Needed: the horizontal member that carries one end of a feeder shelf in a cart's end frame. Positions are from the middle of its length, positive to the rear.

- It is welded between two 30 mm square stainless uprights whose facing sides are 510 mm apart.
- Two vertical M6 bolts hold the shelf, at +80 and +152 mm, with lock nuts underneath. A steel sleeve of 10 mm outside diameter, cut to suit, can be welded in round each bolt. The bolts must not crush the rail.
- A flat spacer lies on the top face around the bolts, so nothing may stand proud there.
- A sliding saddle, 31.4 mm wide inside, straddles the front part and needs a 30 mm square section.
- Load: 325 N acting at -25 mm, brought in through the two bolts, and 55 N from the saddle.
- Wiped with isopropanol. 2,400 a year.

A 30 x 30 x 1.2 tube in 304 fits the saddle and welds to the uprights without a change of metal. It is sawn square to 510 mm.

At each bolt the lower wall has a 6.6 mm clearance hole. The upper wall is opened to 10.2 mm, with a chamfer to 11 mm. The sleeve drops in from above, stands on the lower wall and is welded in the chamfer, where the bead can be dressed flush for the spacer. The bolt then squeezes the sleeve and not the hollow tube.

Taken as simply supported, the front end carries 325 x 280 / 510 = 178 N. The bending moment at the front bolt is 178 x 335 = 60 N m, and the saddle adds at most 7. With the holes taken out, about 920 mm³ of section modulus is left, so the stress is about 70 MPa against a yield near 215. The welded ends reduce it further.

CAD program (OpenSCAD, mm):

```openscad
// Side rail.

$fn = 96;
eps = 0.01;

DEPTH = 570;
TUBE = 30;
TUBE_WALL = 1.2;
TUBE_R = 2;
RAIL_L = DEPTH - 2 * TUBE;
SLEEVE_D = 10;
SLEEVE_HOLE = SLEEVE_D + 0.2;
SLEEVE_SINK = SLEEVE_D + 1;  // with a weld chamfer
CLEAR_M6 = 6.6;  // ISO 273 clearance hole
DECK_BOLT_YS = [80, 152];

module rounded_square(width, height, r) {
    offset(r = r)
        square([width - 2 * r, height - 2 * r], center = true);
}

module tube_section(width = TUBE, height = TUBE, wall = TUBE_WALL) {
    difference() {
        rounded_square(width, height, TUBE_R);
        rounded_square(width - 2 * wall, height - 2 * wall, TUBE_R - wall);
    }
}

// Bolt clearance through both walls, sleeve hole through the top wall only
module deck_bolt_hole() {
    sink = (SLEEVE_SINK - SLEEVE_HOLE) / 2;

    cylinder(h = TUBE + 2 * eps, d = CLEAR_M6, center = true);
    cylinder(h = TUBE / 2 + eps, d = SLEEVE_HOLE);
    translate([0, 0, TUBE / 2 - sink])
        cylinder(h = sink + eps, r1 = SLEEVE_HOLE / 2, r2 = SLEEVE_SINK / 2 + eps);
}

module rail() {
    difference() {
        rotate([90, 0, 0])
            linear_extrude(height = RAIL_L, center = true)
                tube_section();
        for (y = DECK_BOLT_YS)
            translate([0, y, 0])
                deck_bolt_hole();
    }
}

rail();
```
